Closes the back of a servo motor and carries its rear bearing, encoder and power connector. Datum: centre of the joint with the housing; minus is rearward, angles anticlockwise seen from the shaft end, 90° up.

- Housing: bore 180, 16.5 deep, sealed by O-ring; 3 mm dowel, radius 93.5, 270°; four M6, radius 98, at 58, 122, 238, 302°.
- Winding: radius 56 to 85.5, back to -11.
- Bearing 72 x 17, +7 to -10, sliding; 0.7 kN; spring washer 3 mm high behind it.
- Back face at -36. Encoder plate: pilot 68 x 3.5; three M3, radius 38.5, at 90, 210, 330°; 3 mm dowel at 250°. Cover: foot within radius 80; four M4, radius 55, at 45, 135, 230, 310°.
- Connector: 40 mm square, centred at -20, 98.3 above the axis; four M4 on a 32 mm square; 26 x 4 silicone lead bush below, centred at -17 and squeezed into a 25 mm seat.
- Inside: M5 earth screw, radius 68, 160°. Sensor leads pass at radius 50, 90°.
- Two M8 lifting eyes, radius 98, at 32 and 212°.
- 5,000 yearly.

The connector's pad and the screw lobes are thick lumps on a 6 mm back wall, so this is a sand casting in A356, machined from three sides.

The connector reaches back to -40, past the shield's own back face, so its pad overhangs by 5 mm. The bush lies 10 mm deep in the pad, in a 25 mm counterbore over a 22 mm hole. The room round the hub is bored back to -16, which leaves 5 mm behind the winding.

The bearing's seat runs from +8 to -13 and takes the washer too. Because the ring must slide, nothing clamps it. A groove in the seat, 3 mm wide and 1.7 deep, takes a 2 mm O-ring that stops it creeping round. Ribs join the hub to the wall at the cover screws' angles, and the screws' threads lie in bosses there. The earth screw has its own boss, spot-faced and left bare for contact.

The model, in CadQuery:

```python
"""Rear shield, built about z from its joint with the housing.

Sizes that end in _Z count from the motor's front flange face, 344 mm ahead of that joint.
"""

import math
import cadquery as cq

STOCK = 2.5  # on cast faces that are machined
CORE_DRAFT = math.tan(math.radians(1.5))  # cored walls
LEAD_IN = 0.5
SPIGOT_PLAY = 0.05  # mean play between the sections, H7 on g6
BODY_HALF, CROWN = 97.1, 430
GROOVE_EDGE, GROOVE_APEX, GROOVE_ROOT, EDGE_R = 61.5, 63.6, 9, 1.5
STRIP_W, STRIP_DEPTH = 74, 0.5  # sunk strip on the left and right
BORE, REAR_SPIGOT_L = 180, 16.5  # seat in the housing's end, and the spigot that centres the sections
ROOM_R = 86  # of the room inside the shield
RING_GROOVE_W = 3
RING_GROOVE_DEPTH = 1.5
RING_GROOVE_AT = 3.5
DOWEL_D = 3
DOWEL_R = 93.5
DOWEL_HOLE_L = 5
FRONT_L, BAND_L, HOUSING_L, REAR_L = 78, 19, 247, 36
BAND_Z = -FRONT_L
HOUSING_Z = BAND_Z - BAND_L
REAR_Z = HOUSING_Z - HOUSING_L
FLANGE_CORNERS = 245
TIE_R = 98
M6_HOLE = 6.6
TAP_DRILL = {3: 2.5, 4: 3.3, 5: 4.2, 6: 5, 8: 6.8, 12: 10.2}
FACE_ANGLES = [0, 90, 180, 270]
CORNER_ANGLES = [45, 135, 225, 315]
RIB_W = 6
EYE_THREAD_L, EYE_DRILL_L = 15, 17.5
BACK_APEX, BACK_ROOT = 67.5, 20
REAR_GROW = (-0.6, 0.1)  # its sides are drafted from the back
PAD_TOP, PAD_W, PAD_FOOT, PAD_OVERHANG, ELBOW_Z = 98.3, 43, 83, 5, -364  # seat of the power elbow
REAR_EYE_ANGLES = [212, 32]  # threads for two eye bolts, to hang the motor plumb, shaft down
BACK_WALL, BOSS_H, ROOM_BORED_L, LEAD_HOLE, LEAD_HOLE_L, LEAD_HOLE_AHEAD = 6, 9, 16, 22, 18, 3
REAR_HUB_R, RECESS_D, RECESS_L, MODULE_SEAT_R = 42, 68, 4, 80.5
PAD_THREAD, COVER_THREAD, PLATE_THREAD, EARTH_THREAD = (8.5, 10.5), (9.5, 11.5), (9, 11), (9.5, 11.5)  # tapped and drilled depths
REAR_SCREW_ANGLES = [58, 122, 238, 302]
REAR_COUNTERBORE = 11
REAR_SINK = 7
EARTH_ANGLE = 160
EARTH_R = 68
EARTH_SPOT_D = 16
SENSOR_HOLE, SENSOR_HOLE_R = 8, 50
BUSH_D = 25
BUSH_DEPTH = 10
REAR_BEARING = (35, 72, 17)
REAR_BEARING_Z = -337
REAR_CLIP_Z = REAR_BEARING_Z - REAR_BEARING[2]
WAVE_H = 3
CREEP_RING_Z, CREEP_GROOVE_DEPTH = REAR_BEARING_Z - REAR_BEARING[2] / 2, 1.7  # an O-ring keeps the floating outer ring from creeping
REAR_HUB_TOP, REAR_SEAT_FLOOR = REAR_BEARING_Z + 1 - REAR_Z, REAR_CLIP_Z - WAVE_H - REAR_Z  # from the rear shield's joint face
PLATE_SCREW_R = 38.5
PLATE_ANGLES = [90, 210, 330]
PLATE_DOWEL_ANGLE = 250
COVER_SCREW_R = 55
COVER_ANGLES = [45, 135, 230, 310]
BASE_HOLES = 32


def polar(r, angle):
    return r * math.cos(math.radians(angle)), r * math.sin(math.radians(angle))


def ring_of(r, angles):
    return [polar(r, angle) for angle in angles]


def outline(corners):
    """A polygon; a corner's third number is its radius."""
    points = [corner[:2] for corner in corners]
    sketch = cq.Sketch().polygon(points + points[:1])
    for x, y, radius in [corner for corner in corners if len(corner) == 3]:
        sketch = sketch.vertices(cq.selectors.NearestToPointSelector((x, y, 0))).fillet(radius).reset()
    return sketch


def turned(corners):
    """A body of revolution about z, from (radius, z) corners."""
    return cq.Workplane("XZ").placeSketch(outline(corners)).revolve(360, (0, 0, 0), (0, 1, 0))


def tube(bore, outside, z0, z1):
    return turned([(bore / 2, z0), (outside / 2, z0), (outside / 2, z1), (bore / 2, z1)])


def cone(bottom_r, top_r, z0, z1):
    return turned([(0, z0), (bottom_r, z0), (top_r, z1), (0, z1)])


def tapped(d, thread_l, drill_l):
    """The room of a blind tapped hole that goes down from z = 0."""
    core = TAP_DRILL[d] / 2
    return turned([(0, 0), (d / 2, 0), (d / 2, -thread_l), (core, -thread_l), (core, -drill_l), (0, -drill_l - core * math.tan(math.radians(20)))])


def copies(tool, workplane, points):
    """The tool, repeated at points of a workplane."""
    shape = tool.val()
    return workplane.pushPoints(points).eachpoint(lambda loc: shape.moved(loc), True)


def crowned_square(half, crown):
    square = cq.Sketch().rect(3 * half, 3 * half)
    for side in FACE_ANGLES:
        place = cq.Location((0, 0, 0), (0, 0, 1), side) * cq.Location((crown - half, 0, 0))
        square = square.push([place]).circle(crown, mode="i").reset()
    return square


def body_section(z, grow=0.0, apex=GROOVE_APEX, root=GROOVE_ROOT):
    """The outline of the body at z, offset outward by grow."""
    edge = (GROOVE_EDGE + grow, BODY_HALF - CROWN + math.sqrt(CROWN**2 - GROOVE_EDGE**2) + grow)
    half, crown, apex = BODY_HALF + grow, CROWN + grow, apex + grow
    past = (2 * edge[0] - apex, 2 * edge[1] - apex)
    strips = (
        cq.Sketch()
        .rect(3 * half, STRIP_W - 2 * grow)
        .face(crowned_square(half - STRIP_DEPTH, crown - STRIP_DEPTH), mode="s")
    )
    inner = half - 12  # the groove roots lie within this square, the groove edges outside it
    roots = cq.selectors.BoxSelector((-inner, -inner, -1), (inner, inner, 1))
    section = (
        crowned_square(half, crown)
        .push([cq.Location((0, 0, 0), (0, 0, 1), angle) for angle in FACE_ANGLES])
        .polygon([(apex, apex), past[::-1], (past[1], past[1]), past, (apex, apex)], mode="s")
        .reset()
        .vertices(roots)
        .fillet(root - grow)
        .reset()
        .vertices(cq.selectors.InverseSelector(roots))
        .fillet(EDGE_R + grow)
        .reset()
        .face(strips, mode="s")
    )
    return section.moved(cq.Location((0, 0, z)))


def rib(from_r, height):
    to_r = ROOM_R + 1
    return cq.Workplane().center((from_r + to_r) / 2, 0).rect(to_r - from_r, RIB_W).extrude(height, taper=2)


def spigot_corners(bore, length):
    """The turned outline of a spigot with its O-ring groove, from the face to the tip."""
    r, root = (bore - SPIGOT_PLAY) / 2, bore / 2 - RING_GROOVE_DEPTH
    near, far = RING_GROOVE_AT, RING_GROOVE_AT + RING_GROOVE_W
    return [(r, 0), (r, near), (root, near), (root, far), (r, far), (r, length - LEAD_IN), (r - LEAD_IN, length)]


def spigot_cut(bore, length):
    """What the lathe takes off a joint face and its spigot."""
    rim = FLANGE_CORNERS / 2
    return turned([(rim, 0), *spigot_corners(bore, length), (0, length), (0, length + 3), (rim, length + 3)])


def pad_section(z):
    shrink = abs(z + REAR_L) * CORE_DRAFT
    pad = (
        cq.Sketch()
        .push([(0, (PAD_FOOT + PAD_TOP + STOCK) / 2)])
        .rect(PAD_W - 2 * shrink, PAD_TOP + STOCK - PAD_FOOT - 2 * shrink)
        .reset()
        .vertices()
        .fillet(1.5)
        .reset()
    )
    return pad.moved(cq.Location((0, 0, z)))


def rear_shield_casting():
    tip, floor, back, room = REAR_SPIGOT_L + STOCK, BACK_WALL - REAR_L, -REAR_L - STOCK, ROOM_R - 1.5
    spigot, seat, seat_floor = BORE / 2 + STOCK, REAR_BEARING[1] / 2 - STOCK, REAR_SEAT_FLOOR + STOCK
    body = (
        cq.Workplane()
        .placeSketch(body_section(STOCK, REAR_GROW[0]), body_section(-REAR_L, REAR_GROW[1], BACK_APEX, BACK_ROOT))
        .loft(ruled=True)
    )
    # the elbow's pad, which overhangs the back
    pad = (
        cq.Workplane()
        .placeSketch(*[pad_section(z) for z in (STOCK, -REAR_L, -REAR_L - PAD_OVERHANG)])
        .loft(ruled=True)
    )
    # spigot, encoder seat, lead room, bearing hub, ribs and bosses
    core = turned([(0, tip), (spigot - 0.4, tip), (spigot, 0), (MODULE_SEAT_R, -REAR_L + 1), (MODULE_SEAT_R - 1, back), (0, back)])
    hollow = turned([(0, tip), (room, tip), (room - (tip - floor) * CORE_DRAFT, floor, 3), (REAR_HUB_R + 1, floor, 3), (REAR_HUB_R - 0.5, REAR_HUB_TOP, 1.5),
                     (seat + 0.3, REAR_HUB_TOP), (seat - 0.3, seat_floor, 2), (30.2, seat_floor), (29.5, -REAR_L), (29.6, back), (0, back)])
    web = rib(REAR_HUB_R - 2, 7).translate((0, 0, floor - 1))
    for angle in COVER_ANGLES:
        hollow = hollow.cut(web.rotate((0, 0, 0), (0, 0, 1), angle))
    foot = cq.Workplane(origin=(0, 0, floor - 1))
    hollow = hollow.cut(copies(cone(6, 5.5, 0, BOSS_H + 1), foot, ring_of(COVER_SCREW_R, COVER_ANGLES)))
    hollow = hollow.cut(copies(cone(7, 6.5, 0, BOSS_H + STOCK + 1), foot, [polar(EARTH_R, EARTH_ANGLE)]))
    return body.union(pad).union(core).cut(hollow)


def from_behind(r, angles):
    """Places on the back, whose workplane has y downward."""
    return ring_of(r, [-angle for angle in angles])


seat, recess = REAR_BEARING[1] / 2, RECESS_D / 2
back_face = cq.Workplane(cq.Plane((0, 0, -REAR_L), (1, 0, 0), (0, 0, -1)))
pad_face = cq.Workplane(cq.Plane((0, PAD_TOP, ELBOW_Z - REAR_Z), (1, 0, 0), (0, 1, 0)))

shield = rear_shield_casting()
shield = shield.cut(spigot_cut(BORE, REAR_SPIGOT_L))
shield = shield.cut(tube(ROOM_R + REAR_HUB_R, 2 * ROOM_R, -ROOM_BORED_L, REAR_SPIGOT_L))  # clears the end turns and links
shield = shield.cut(turned([(0, REAR_HUB_TOP), (seat + LEAD_IN, REAR_HUB_TOP), (seat, REAR_HUB_TOP - LEAD_IN), (seat, REAR_SEAT_FLOOR), (0, REAR_SEAT_FLOOR)]))
creep_z = CREEP_RING_Z - REAR_Z
shield = shield.cut(tube(0, 2 * (seat + CREEP_GROOVE_DEPTH), creep_z - RING_GROOVE_W / 2, creep_z + RING_GROOVE_W / 2))
# seat and recess of the encoder module
shield = shield.cut(turned([(0, RECESS_L - REAR_L), (recess, RECESS_L - REAR_L), (recess, LEAD_IN - REAR_L), (recess + LEAD_IN, -REAR_L),
                            (MODULE_SEAT_R, -REAR_L), (MODULE_SEAT_R, -REAR_L - 3), (0, -REAR_L - 3)]))

# seat of the power elbow, with its screws and lead hole
shield = shield.cut(pad_face.rect(2 * PAD_W, 2 * PAD_W).extrude(3))
shield = shield.cut(copies(tapped(4, *PAD_THREAD), pad_face, ring_of(BASE_HOLES / math.sqrt(2), CORNER_ANGLES)))
shield = (
    shield.copyWorkplane(pad_face)
    .pushPoints([(0, -LEAD_HOLE_AHEAD)])
    .cboreHole(LEAD_HOLE, BUSH_D, BUSH_DEPTH, LEAD_HOLE_L)
)
shield = shield.cut(copies(cone(BUSH_D / 2, BUSH_D / 2 + LEAD_IN, -LEAD_IN, 0), pad_face, [(0, -LEAD_HOLE_AHEAD)]))

# holes from behind
shield = (
    shield.copyWorkplane(back_face)
    .pushPoints(from_behind(TIE_R, REAR_SCREW_ANGLES))
    .cboreHole(M6_HOLE, REAR_COUNTERBORE, REAR_SINK, REAR_L)
)
shield = shield.cut(copies(tapped(8, EYE_THREAD_L, EYE_DRILL_L), back_face, from_behind(TIE_R, REAR_EYE_ANGLES)))
shield = shield.cut(copies(tapped(4, *COVER_THREAD), back_face, from_behind(COVER_SCREW_R, COVER_ANGLES)))
shield = shield.cut(copies(tapped(3, *PLATE_THREAD), back_face, from_behind(PLATE_SCREW_R, PLATE_ANGLES)))
shield = (
    shield.copyWorkplane(back_face)
    .pushPoints(from_behind(SENSOR_HOLE_R, [90]))
    .hole(SENSOR_HOLE, BACK_WALL + 1)
)

# earth screw
earth = (*polar(EARTH_R, EARTH_ANGLE), BACK_WALL - REAR_L + BOSS_H)
shield = shield.cut(cq.Workplane(origin=earth).circle(EARTH_SPOT_D / 2).extrude(2 * STOCK))
shield = shield.cut(tapped(5, *EARTH_THREAD).translate(earth))

# dowels in the joint face and in the back
shield = shield.copyWorkplane(cq.Workplane("XY")).pushPoints([(0, -DOWEL_R)]).hole(DOWEL_D, DOWEL_HOLE_L)
shield = (
    shield.copyWorkplane(back_face)
    .pushPoints(from_behind(PLATE_SCREW_R, [PLATE_DOWEL_ANGLE]))
    .hole(DOWEL_D, DOWEL_HOLE_L)
)

result = shield
```
